We need the left front foot of a welding positioner's floor frame. It stops the machine tipping forward when a 5 t load hangs out over the front. Measure from the front post: x forward from its front face, y outward from its inner face, z up from the floor. The post is 90 mm thick in y. A cross tie, 200 mm high and 80 wide, ends against the foot's inner side at y = 15, centred on x = 55. A 12 mm brace stands on top at z = 200, centred on y = 27, and reaches 125 mm forward. Floor contact must reach at least 750 mm forward, and nothing may pass x = 850 or y = 90. An 8 mm plate will close the front end at 45 degrees, so that nobody trips on a square edge. Worst load: 25 kN upward at the tip. Indoors, with spatter and boots. 25 a year.

This is a cantilever from the post, loaded upward at its tip. A channel, 200 × 75 × 9 mm in S355, matches the tie's height and the brace's level. With its back at y = 15, its toes end flush with the post's outer face at y = 90, and the tie lands on a flat web.

I let the bottom edge run 780 mm forward. The moment at the post is then 25 kN × 0.78 m = 19.5 kN m. The section modulus is about 168,000 mm³, so the stress is 116 MPa, comfortable for S355 and for the weld.

The front end is cut at 45 degrees through the full height, which leaves the top edge 580 mm long and gives the closing plate its seat. Two saw cuts, one square and one mitred, make the whole piece; there are no holes. It is welded to the post and painted with the frame.

The part in build123d (millimetres):

```python
"""Left toe.

x runs forward from the post's front face, as in the brief. Here y runs down from the channel's mid-height, 100 above the floor,
so the long floor edge lies at y = 100; z runs outward from the channel's back, which is the brief's y = 15.
"""

from math import hypot
from build123d import *

POST_X = (-1510, -335)
POST_W = 150
BEAM = (200, 75, 9)  # channel: height, toe, wall
TOE_X = POST_X[1] + POST_W / 2
TOE_TIP = 520


def contour(corners):
    """A closed outline from corners (a, b), or (a, b, c) where the corner has a chamfer c."""
    points = []
    for k, (a, b, *cut) in enumerate(corners):
        if not cut:
            points.append((a, b))
            continue
        for other in (corners[k - 1], corners[(k + 1) % len(corners)]):
            share = cut[0] / hypot(other[0] - a, other[1] - b)
            points.append((a + (other[0] - a) * share, b + (other[1] - b) * share))
    return points


def outline(corners, plane=Plane.XY):
    with BuildSketch(plane) as sketch:
        with BuildLine():
            Polyline(contour(corners), close=True)
        make_face()
    return sketch.sketch


def channel(height, toe, wall):
    half = height / 2
    return outline([(-half, 0), (half, 0), (half, toe), (half - wall, toe), (half - wall, wall), (wall - half, wall), (wall - half, toe), (-half, toe)], Plane.YZ)


TOE_LENGTH = TOE_TIP - TOE_X - BEAM[0] / 2  # to the middle of its sloping end


def make_right_toe():
    with BuildPart() as piece:
        extrude(channel(*BEAM), TOE_LENGTH + BEAM[0], dir=(1, 0, 0))
        split(bisect_by=Plane((TOE_LENGTH, 0, 0), z_dir=(1, 1, 0)), keep=Keep.BOTTOM)
    return piece.part


with BuildPart() as piece:
    add(make_right_toe())
    mirror(about=Plane.XZ, mode=Mode.REPLACE)

result = piece.part
```
